In a robot's forearm, torque has to cross an open drum from the roll reducer to the forearm's journal. Datum: the rear face of the journal bearing's inner ring; distances rearward.

- Journal: 40 mm bore and six M5 threads on a 50 mm circle. Its end lies 0.25 mm inside the ring's face.
- The ring must be clamped; its shoulder is 69.6 mm across.
- Reducer hub: internal involute spline, module 1, 20 teeth, 20° pressure angle, open end at 96 mm, room to 130 mm. It is slit and clamped on the shaft.
- A 6.5 mm cable bundle winds round the shaft through ±180°, inside a 104 mm drum, then passes forward into the journal's bore.
- Screws go in from the rear.
- Peak torque 51 N m, no side load.
- 1,500 a year.

The cables want a thin shaft and the torque sets its limit. At 16 mm the stress is 16 × 51,000 / (π × 16³) = 63 MPa, modest for quenched and tempered 42CrMo4. The spline's root is 17.5 mm, so the plain shaft stays the weakest section.

The front end is a flange 68 mm across and 10 mm thick. It stays within the ring's shoulder and presses on the ring before it meets the journal. A 3 mm pilot centres it. Six counterbores sink the screw heads out of the cables' way.

The bundle passes through a curved slot, 10 mm wide, at radius 13.5. It clears the shaft by 0.5 mm and stays inside the pilot. Sharp rims would chafe the cables, so both are rounded by 0.4 mm, which the 0.5 mm beside the shaft just allows.

The piece is turned against a tailstock, which needs a centre hole: the spline's end face has one, 60° and 6 mm across. The spline is hobbed over 24 mm, the full engagement, with 7 mm for the hob to run out.

CAD program (build123d, mm):

```python
"""J4 shaft; J4 is the roll axis. Z runs forward along it, and the brief's datum, the ring's rear face, lies at z = 251."""

import math
from dataclasses import dataclass
from types import SimpleNamespace as Sizes
from build123d import *

def polar(radius, angle, centre=(0, 0)):
    return centre[0] + radius * math.cos(math.radians(angle)), centre[1] + radius * math.sin(math.radians(angle))


def ring(diameter, count, first=0, centre=(0, 0)):
    return [polar(diameter / 2, first + 360 * k / count, centre) for k in range(count)]


PITCH = {3: 0.5, 4: 0.7, 5: 0.8, 6: 1, 8: 1.25, 10: 1.5, 12: 1.75}  # ISO 261, coarse
CLEAR = {3: 3.4, 4: 4.5, 5: 5.5, 6: 6.6, 8: 9, 10: 11}  # ISO 273, medium
DRILL_POINT = 140
LEAD = 0.5  # lead-in chamfer, and the break on machined edges that a hand meets
WAY = {"+X": (1, 0, 0), "-X": (-1, 0, 0), "+Y": (0, 1, 0), "-Y": (0, -1, 0), "+Z": (0, 0, 1), "-Z": (0, 0, -1)}


@dataclass
class Holes:
    """A pattern of like holes. Their mouths look along `face` and lie at `at` on that axis; spots give the other two coordinates."""
    face: str
    at: float
    spots: list
    d: float
    depth: float
    tap: bool = False
    blind: bool = False
    ream: bool = False
    counterbore: tuple = None
    sink: float = 0
    point: float = DRILL_POINT
    run_out: int = 3  # pitches drilled past a blind thread

    @property
    def drill(self):
        return round(self.d - PITCH[self.d], 2) if self.tap else round(self.d - 0.2, 2) if self.ream else self.d

    @property
    def drill_depth(self):
        return self.depth + (self.run_out * PITCH[self.d] if self.tap else 1 if self.ream else 0)

    def mouths(self, sunk=0):
        axis = "XYZ".index(self.face[1])
        return [Vector(*spot[:axis], self.at, *spot[axis:]) - Vector(WAY[self.face]) * sunk for spot in self.spots]

    def seats(self, lift=0):
        """Where the screws' heads bear."""
        sunk = self.counterbore[1] if self.counterbore else 0
        return [Plane(p, z_dir=WAY[self.face]).location for p in self.mouths(sunk - lift)]

    def threads(self):
        return [{"male": False, "d": self.d, "pitch": PITCH[self.d], "from": tuple(a), "to": tuple(b)} for a, b in zip(self.mouths(), self.mouths(self.depth))]


FIT = 0.04
M4 = Sizes(frame=60, length=88, cap=48, cap_length=5, pilot=50, circle=70, screw=4, flange=8.5, shaft=11, shoulder=3, tip=25, rotor=32, seal=52)
M5 = Sizes(frame=40, length=76, cap=36, cap_length=10, pilot=30, circle=46, screw=3, flange=5, shaft=8, shoulder=1, tip=12, rotor=22, seal=0)  # wrist motors, not used for this part
M4.sockets = M5.sockets = []
BACKLASH = 0.06
R4 = Sizes(ratio=80, case=70, length=28, flange=24, output=50, face=30, cup=50, recess=30, hollow=18, shaft=M4.shaft)
R4.holes = Holes("+Z", R4.flange, ring(63, 12), CLEAR[3], R4.flange)
R4.taps = Holes("+Z", R4.face, ring(39, 8, 22.5), 4, 7, tap=True, blind=True)
J4_MOTOR_X = 80
J4_SEAT_X = 93
CROSS_ROLLER = Sizes(bore=60, d=90, width=13, x=251)  # RB6013
SPLINE = Sizes(module=1, teeth=20, length=24, run_out=7, play=0.02)
J4_HUB = Sizes(d=50, t=12, pilot=3, neck=28, length=32, slit=2, slit_root=14)
J4_SHAFT = Sizes(d=16, rear=J4_SEAT_X + R4.face + J4_HUB.length - SPLINE.length, flange=68, t=10, pilot=3, slot=(13.5, 10, 30), rim=0.4)  # slot: radius, width, half angle; rim: rounds the slot's edges, on which the cables lie
JOURNAL_BORE = 40
J4_SHAFT_HOLES = Holes("-Z", CROSS_ROLLER.x - J4_SHAFT.t, ring(50, 6), CLEAR[5], J4_SHAFT.t, counterbore=(9.5, 5))
CUT = Mode.SUBTRACT


def level(z):
    """Sketch plane (x, y); its normal is +Z."""
    return Plane.XY.offset(z)


def outline(corners):
    """A polygon of (u, v) corners; a third number rounds that corner."""
    with BuildSketch() as sketch:
        points = [c[:2] for c in corners]
        clockwise = sum(a[0] * b[1] - a[1] * b[0] for a, b in zip(points, points[1:] + points[:1])) < 0
        Polygon(*(points[::-1] if clockwise else points), align=None)
        for u, v, radius in (c for c in corners if len(c) > 2 and c[2]):
            fillet(sketch.vertices().sort_by_distance((u, v, 0))[0], radius)
    return sketch.sketch


def prism(shape, view, start, end, taper=0, mode=Mode.ADD):
    """Extrudes a sketch between two coordinates along the view's axis; a taper narrows it toward the end."""
    plane = view(start)
    with BuildPart(mode=Mode.PRIVATE) as feature:
        extrude(shape.faces(), amount=abs(end - start), dir=(0, 0, 1), taper=taper)
        if plane.z_dir.dot(view(end).origin - plane.origin) < 0:
            mirror(about=Plane.XY, mode=Mode.REPLACE)
    add(plane * feature.part, mode=mode)


def turned(profile, plane=Plane.XY, mode=Mode.ADD):
    """Revolves a (radius, z) profile about the plane's normal."""
    section = Plane(plane.origin, x_dir=plane.x_dir, z_dir=-plane.y_dir) * outline(profile)
    return revolve(section.faces(), Axis(plane.origin, plane.z_dir), mode=mode)


def steps(*stages, lead=LEAD, inside=False):
    """Profile through (diameter, from, to) stages along +Z, with every outer corner chamfered."""
    way, points = -1 if inside else 1, []
    for k, (d, z0, z1) in enumerate(stages):
        free = [not 0 <= n < len(stages) or way * (d - stages[n][0]) > 3 * lead for n in (k - 1, k + 1)]
        points += [(d / 2 - way * lead, z0), (d / 2, z0 + lead)] if free[0] and lead else [(d / 2, z0)]
        points += [(d / 2, z1 - lead), (d / 2 - way * lead, z1)] if free[1] and lead else [(d / 2, z1)]
    return points


def round_body(outside, inside=None, plane=Plane.XY, mode=Mode.ADD):
    """Revolves what lies between an outside and an inside profile, both listed along +Z."""
    return turned(outside + (inside or [(0, outside[0][1]), (0, outside[-1][1])])[::-1], plane, mode)


def hole_profile(h):
    r = h.d / 2
    mouth = h.counterbore[0] / 2 if h.counterbore else r
    points = [(0, 0), (h.sink / 2, 0), (mouth, mouth - h.sink / 2)] if h.sink else [(0, 0), (mouth, 0)]
    if h.counterbore:
        points += [(mouth, -h.counterbore[1]), (r, -h.counterbore[1])]
    points.append((r, -h.depth))
    if not h.blind:
        return points + [(0, -h.depth)]
    if h.drill < h.d:
        points += [(h.drill / 2, -h.depth), (h.drill / 2, -h.drill_depth)]
    return points + [(0, -h.drill_depth - h.drill / 2 / math.tan(math.radians(h.point / 2)))]


def drill(*patterns):
    for holes in patterns:
        with BuildPart(mode=Mode.PRIVATE) as hole:
            turned(hole_profile(holes))
        with Locations(*[Plane(p, z_dir=WAY[holes.face]).location for p in holes.mouths()]):
            add(hole.part, mode=CUT)


def toothed(module, teeth, thin=BACKLASH, addendum=1, dedendum=1.25):
    """Involute outline, 20 degrees, with a tooth on +X."""
    pitch = module * teeth / 2
    base, tip, root = pitch * math.cos(math.radians(20)), pitch + addendum * module, pitch - dedendum * module

    def half(r):
        roll = [math.tan(a) - a for a in (math.acos(base / pitch), math.acos(min(base / r, 1)))]
        return math.degrees((math.pi * module / 2 - thin) / (2 * pitch) + roll[0] - roll[1])

    radii = [max(root, base), pitch, tip]
    with BuildSketch() as sketch:
        with BuildLine():
            for k in range(teeth):
                middle, following = 360 * k / teeth, 360 * (k + 1) / teeth
                for side in (-1, 1):
                    ThreePointArc(*[polar(r, middle + side * half(r)) for r in radii])
                    if root < base:
                        Line(polar(root, middle + side * half(root)), polar(base, middle + side * half(base)))
                ThreePointArc(polar(tip, middle - half(tip)), polar(tip, middle), polar(tip, middle + half(tip)))
                ThreePointArc(polar(root, middle + half(root)), polar(root, (middle + following) / 2), polar(root, following - half(root)))
        make_face()
    return sketch.sketch


SPLINE_END, SPLINE_TIP = J4_SHAFT.rear + SPLINE.length, SPLINE.module * (SPLINE.teeth + 2)
J4_SHAFT_BLANK = [*steps((SPLINE_TIP, J4_SHAFT.rear, SPLINE_END))[:2], (SPLINE_TIP / 2, SPLINE_END), (J4_SHAFT.d / 2, SPLINE_END + SPLINE.run_out), (J4_SHAFT.d / 2, J4_SHAFT_HOLES.at),
                  *steps((J4_SHAFT.flange, J4_SHAFT_HOLES.at, CROSS_ROLLER.x), (JOURNAL_BORE - FIT, CROSS_ROLLER.x, CROSS_ROLLER.x + J4_SHAFT.pilot))]
# 60 degree centre hole for the tailstock, with its 2.5 mm pilot
CENTRE_HOLE = [(0, J4_SHAFT.rear), (3, J4_SHAFT.rear), (1.25, J4_SHAFT.rear + 1.75 / math.tan(math.radians(30))), (1.25, J4_SHAFT.rear + 6), (0, J4_SHAFT.rear + 6.7)]


def harness_slot():
    radius, width, half_angle = J4_SHAFT.slot
    with BuildSketch() as sketch:
        with BuildLine(mode=Mode.PRIVATE):
            arc = CenterArc((0, 0), radius, 90 - half_angle, 2 * half_angle)
        SlotArc(arc, width)
    return sketch.sketch


J4_HUB_FOOT, J4_HUB_TOP = (J4_MOTOR_X - J4_SEAT_X + z for z in (M4.shoulder, M4.tip + 0.5))
R4.hub = [(20, J4_HUB_FOOT, J4_HUB_TOP)]

with BuildPart() as part:
    round_body(J4_SHAFT_BLANK)
    with BuildSketch(level(J4_SHAFT.rear)):
        Circle(J4_SHAFT.d)
        add(toothed(SPLINE.module, SPLINE.teeth, SPLINE.play, addendum=1.1), mode=CUT)
    extrude(amount=SPLINE.length + SPLINE.run_out, mode=CUT)
    prism(harness_slot(), level, J4_SHAFT_HOLES.at, CROSS_ROLLER.x + J4_SHAFT.pilot, mode=CUT)
    # the slot's rims are the only curved edges up here that lie wholly on one side of the axis
    fillet([e for e in part.edges() if e.center().Z > J4_SHAFT_HOLES.at - 1 and e.bounding_box().min.Y > 0 and e.geom_type != GeomType.LINE], J4_SHAFT.rim)
    turned(CENTRE_HOLE, mode=CUT)
    drill(J4_SHAFT_HOLES)

result = part.part
```
